Users of a diffusion pump want to fit a vacuum gauge near its inlet. The curved shell needs a flat port for it.
- Shell: upright steel tube, 456.8 mm outside, wall 4, with a round hole of 64.2 for this part. The port's axis is level and meets the shell's axis.
- The port's face stands 235 from the shell's axis.
- Gauge side: KF25 wall port, with a recess of 26.2 × 2.5 for the centring ring and six M5 threads on a 48 circle for the clamp. Screws enter 7 deep.
- No screw may open the vacuum, which reaches 10⁻⁷ mbar.
- The joint to the shell should be closed on the vacuum side.
- A flange lies 51.6 above the port's axis, and a water tube 49.5 below it.
- The sealing face stays unpainted.
- Make 150 a year.

A short round pad, 64 across and 15 long, is turned from 304 bar. Stainless keeps the bare sealing face free of rust.

The length follows from the curve of the shell. With the face at 235, the back lies 220 from the axis. It stands 4.4 mm inside the wall above and below the port, and still 2.1 mm at the sides, so a weld can run all round on the vacuum side. Outside, the face stands at least 6.6 mm proud, which keeps the clamp off the curved wall.

The bore is 24, and the recess leaves a flat ring 8.4 mm wide between its edge and the screw holes for the seal.

Each M5 hole has 9 mm of full thread and 2.4 of tap drill beyond. That makes 11.4 in all and leaves 3.6 mm of steel behind it.

CAD program (build123d, mm):

```python
"""Gauge pad. KF25 port for a gauge under a bulkhead clamp.

The port's face is at z = 0, and z points outward along the port's axis; the shell's axis crosses it at z = -235.
"""

from build123d import *

DOWN = (Align.CENTER, Align.CENTER, Align.MAX)
PITCH = {3: 0.5, 4: 0.7, 5: 0.8, 6: 1, 10: 1.5}
PAD_D = 64
PAD_L = 15
KF_BORE, KF_RECESS, KF_DEPTH, KF_CIRCLE, KF_TAP = 24, 26.2, 2.5, 48, 9  # KF25 wall port


def tapped_hole(d, depth):
    Hole(d / 2, depth)
    Hole((d - PITCH[d]) / 2, depth + 3 * PITCH[d])


with BuildPart() as pad:
    Cylinder(PAD_D / 2, PAD_L, align=DOWN)
    CounterBoreHole(KF_BORE / 2, KF_RECESS / 2, KF_DEPTH)
    with PolarLocations(KF_CIRCLE / 2, 6):
        tapped_hole(5, KF_TAP)

result = pad.part
```
